An arm drives a valve flap shut through a roller, strongly when shut and gently when open. Its pivot, a 4.95 mm pin, is the datum; x points away from the flap's hinge, y downstream. The hinge is at (-168, 0) mm. The 12 mm roller's centre is at (-15, 4.5) when shut and swings about the hinge; 60 degrees are wanted, with a stop at the end. A spring turns the arm with 2.6 N m when shut, rising by 65 N mm a degree. Its 3 mm wire loop bears on the arm's back about 22 mm from the pivot, and leaves 5 mm between its sides. The flap needs 7.3 to 21 N m when shut, and always more than zero. The far end must hook over a 6.35 mm stud for rinsing. It works in drinking water. Quantity: 3,000 a year.

Everything the arm does lies in one plane, so it is a flat blade: 4 mm plate of 304 stainless, which passes between the loop's sides with 0.5 mm to spare each way. Laser cutting needs no press tool. The cam edge is then milled, and the pivot reamed to 5 mm, a close fit that keeps the arm square.

When shut, the edge meets the roller at 35 degrees. The force acts 12.3 mm from the pivot and 84 mm from the flap's hinge, so 2.6 N m becomes 17.8 N m. From there the hollow edge leads the roller outward, and the moment on the flap falls.

A hook at the tip catches the roller. It does so at 52.7 degrees, short of the 60 wanted; more needs a new outline.

The blade is about 12 mm deep. The open spring's 5.2 N m bends it to 5,200/(4 × 12²/6) = 54 MPa. The eye is 12 mm wide, with 4 mm of metal round its back.

CAD program (CadQuery, mm):

```python
"""Cam arm."""

from math import acos, copysign, cos, degrees, radians, sin
import cadquery as cq

PIN_Y, PIN_Z, PIN_HOLE = 84, 17.5, 5
AXLE_Y = 69
AXLE_Z = 22
ROLLER_D = 12
ARM_T, EYE_D = 4, 12  # the eye passes a 1/4-20 stud
HUB_R, TOUCH = 8, 35  # the hub, and the angle at which the cam's ramp meets the roller when shut
CAM_EDGE = [(10, -10), (65, 22), (115, 58), (25, 20), (12, 55), (2, 0), (3.5, -162)]
BACK_EDGE = [(20, 31), (130, 49), (69, 0), (10, 118)]


def polar(r, angle):
    return cq.Vector(r * cos(radians(angle)), r * sin(radians(angle)))


def run(sketch, start, heading, steps):
    """Draws a run of tangent arcs and straights, and gives its end and the middle of its last arc."""
    middle = None
    for size, turn in steps:
        if turn:
            side = copysign(1, turn)
            middle = start + polar(side * size, heading + 90)
            angle = heading - 90 * side
            sketch.arc(middle, size, angle, turn)
            start = middle + polar(size, angle + turn)
        else:
            end = start + polar(size, heading)
            sketch.segment(start, end)
            start = end
        heading += turn
    return start, middle


def arm_outline():
    """The arm's outline about its pivot, the corner where it meets the hub, and the middle of its eye."""
    touch = cq.Vector(AXLE_Y - PIN_Y, AXLE_Z - PIN_Z) + polar(ROLLER_D / 2, TOUCH)
    # the ramp runs straight on from the touch point until it meets the hub
    neck_angle = TOUCH + 180 - degrees(acos(-touch.dot(polar(1, TOUCH)) / HUB_R))
    neck = polar(HUB_R, neck_angle)

    outline = cq.Sketch()
    tip, _ = run(outline, touch, 90 + TOUCH, CAM_EDGE)
    corner, eye = run(outline, cq.Vector(HUB_R, 0), 90, BACK_EDGE)
    outline.segment(tip, corner)
    outline.segment(touch, neck)
    outline.arc(cq.Vector(0, 0), HUB_R, neck_angle, 360 - neck_angle)
    return outline.assemble(), neck, eye


outline, neck, eye = arm_outline()
result = (
    cq.Workplane("XY", origin=(0, 0, -ARM_T / 2))
    .placeSketch(outline)
    .extrude(ARM_T)
    .edges("|Z")
    .edges(cq.selectors.NearestToPointSelector((neck.x, neck.y, 0)))
    .fillet(HUB_R / 2)
    .faces(">Z")
    .workplane(origin=(0, 0, 0))
    .hole(PIN_HOLE)
    .pushPoints([(eye.x, eye.y)])
    .hole(EYE_D)
)
```
